A rack tends to climb away from its pinion. This piece backs the rack over the mesh in a rotary actuator. Heights are from the axis of the way in which it lies.

- Way in the housing: 41 mm bore, horizontal.
- Rack: 20 mm wide, its flat back at +10, 18 mm wide between chamfers. It slides 104 mm a stroke, at 0.2 m/s on average.
- Pinion tips reach up to -12.
- A vertical screw presses from above at mid-length. Its end is 13.8 mm across, with a 0.3 chamfer, and stands at +16.
- Parting force: 457 N.
- It must not travel or turn with the rack, and must let the screw set the mesh.
- Greased, without attention between services; -20 to 80 C.
- 800 a year.

This is a sliding bearing that also has to be set by a screw. Acetal slides well on ground steel with little grease. At this volume it is sawn from 45 mm rod, turned to 40 mm, faced, and milled.

Extruded 40 mm rod is sold up to about 1 mm oversize, and left as it comes it could fill the way. Turned to 40 mm, the shoe has 0.5 a side in the way, which leaves room for setting and for growth with heat. A channel 20.6 wide fits over the rack. Its skirts reach down to -6, which keeps the shoe square to the rack and 6 mm above the pinion.

A 14 mm pocket takes the screw's end, so the shoe cannot travel. Its floor leaves 6 mm of acetal over the rack. There 457 N on the 13.2 mm flat of the screw is 3.3 MPa. On the rack's back, 18 x 70 mm, it averages 0.4 MPa.

The thin floor also keeps the mesh steady: 60 degrees of warming thickens 6 mm of acetal by about 0.04 mm.

The model, in CadQuery:

```python
"""Guide shoe."""

import cadquery as cq

OUTPUT_Z = 63
BARREL_Z = 110
EDGE = 0.5  # half the chamfer on the shoe's ends
MODULE = 2
TEETH = 33
PITCH_R = MODULE * TEETH / 2
RACK_W = 20
RACK_H = 26
RACK_PITCH_Z = OUTPUT_Z + PITCH_R - BARREL_Z  # heights from the axis of the way, which is at BARREL_Z
RACK_TIP_Z = RACK_PITCH_Z - MODULE
RACK_BACK_Z = RACK_TIP_Z + RACK_H
SHOE_D, SHOE_L, SHOE_SKIRT = 40, 70, 6
SHOE_CHANNEL = RACK_W + 0.6
SHOE_POCKET_D, SHOE_POCKET_Z = 14, 16


def along(z):
    return cq.Workplane("XY", origin=(0, 0, z))


shoe = (
    cq.Workplane("XZ")
    .polyline([
        (-SHOE_L / 2, 0),
        (-SHOE_L / 2, -SHOE_D / 2 + 2 * EDGE),
        (-SHOE_L / 2 + 2 * EDGE, -SHOE_D / 2),
        (SHOE_L / 2 - 2 * EDGE, -SHOE_D / 2),
        (SHOE_L / 2, -SHOE_D / 2 + 2 * EDGE),
        (SHOE_L / 2, 0),
    ])
    .close()
    .revolve(360, (0, 0), (1, 0))
    .cut(along(-SHOE_SKIRT).rect(2 * SHOE_L, 2 * SHOE_D).extrude(-SHOE_D))
    .cut(along(RACK_BACK_Z).rect(SHOE_L, SHOE_CHANNEL).extrude(-SHOE_D))
    .cut(along(SHOE_POCKET_Z).circle(SHOE_POCKET_D / 2).extrude(SHOE_D))
)

result = shoe
```
